- Presses a glass cuvette sideways against a fixed wall, so that it sits still. Aim for 1.5 to 3 N.
- Datum: an M2.5 tapped hole in a vertical seat face. X points to the cuvette, Z up. The spring lies on the seat's outer side, X below 0.
- Seat: a notch 6.15 wide, from Z −4 to 4.5. The screw head is 5 mm across.
- Above Z 4.5 the spring stands in a channel 8 wide, closed at Z 27.5. Its back wall is at X −1.2 over the middle 3 mm only, then curves forward at 2.5 mm radius.
- The pocket's wall is at X 1.05; the seated cuvette's face is at X 1.25.
- The cuvette slides down from above, to Z 4.5. It must ride over the spring and never catch its end.
- Water and ethanol splashes. 500 a year.

Splashes and repeated bending point to 301 stainless spring strip. The blank is laser cut and then formed, which saves a blanking die.

The strip is 0.38 mm thick and 6 wide. Its arm leans 8° towards the cuvette, putting the crest at X 2.13, Z 21, so a seated cuvette pushes it back 0.88 mm. The free length from the screw head's edge is 18.5 mm. At constant width the force is 3 × 193,000 × 0.0274 × 0.88/18.5³ = 2.2 N; the taper brings it to about 2.1 N. Root stress is 2.1 × 18.5/0.144 = 270 MPa.

Past the crest the strip turns back 20° as a ramp for the descending glass. Its tip rests 0.4 mm behind the pocket's wall, out of reach. The width tapers to 3 mm there to clear the channel's rounded ends.

Both bends have a 2 mm inside radius, five thicknesses. One degree of bend error shifts the force by about 0.65 N.

CAD program (CadQuery, mm):

```python
"""Leaf spring. Origin: the screw hole, on the face that lies on the seat."""

import math

import cadquery as cq

LEAF_T, LEAF_W, LEAF_TIP_W, LEAF_R = 0.38, 6, 3, 2
LEAF_END, LEAF_TAIL, LEAF_ARM, LEAF_RAMP = 3.5, 5.5, 15, 4
LEAF_LEAN, LEAF_CREST = 8, 28  # bend angles
PAN_CLEAR = 2.9

UP = 90
ARM_DIR = UP - LEAF_LEAN
RAMP_DIR = ARM_DIR + LEAF_CREST


def bend(radius, start, end):
    """Step from end to end of an arc that turns from one heading to another."""
    r = math.copysign(radius, end - start)
    a, b = math.radians(start), math.radians(end)
    return r * (math.sin(b) - math.sin(a)), r * (math.cos(a) - math.cos(b))


# up the face on the seat, across the tip and back down the other face
leaf = (
    cq.Workplane("XZ")
    .moveTo(0, -LEAF_END)
    .lineTo(0, LEAF_TAIL)
    .tangentArcPoint(bend(LEAF_R, UP, ARM_DIR))
    .polarLine(LEAF_ARM, ARM_DIR)
    .tangentArcPoint(bend(LEAF_R + LEAF_T, ARM_DIR, RAMP_DIR))
    .polarLine(LEAF_RAMP, RAMP_DIR)
    .polarLine(LEAF_T, RAMP_DIR + 90)
    .polarLine(LEAF_RAMP, RAMP_DIR + 180)
    .tangentArcPoint(bend(LEAF_R, RAMP_DIR + 180, ARM_DIR + 180))
    .polarLine(LEAF_ARM, ARM_DIR + 180)
    .tangentArcPoint(bend(LEAF_R + LEAF_T, ARM_DIR + 180, UP + 180))
    .lineTo(-LEAF_T, -LEAF_END)
    .close()
    .extrude(LEAF_W / 2, both=True)
)

tip = leaf.val().BoundingBox().zmax
taper = (
    cq.Workplane("YZ")
    .polyline([(LEAF_W / 2, LEAF_TAIL), (LEAF_W / 2, tip), (LEAF_TIP_W / 2, tip)])
    .close()
    .extrude(LEAF_ARM, both=True)
)
leaf = leaf.cut(taper).cut(taper.mirror("XZ"))

hole = cq.Workplane("YZ").circle(PAN_CLEAR / 2).extrude(LEAF_ARM, both=True)
leaf = leaf.cut(hole)

result = leaf
```
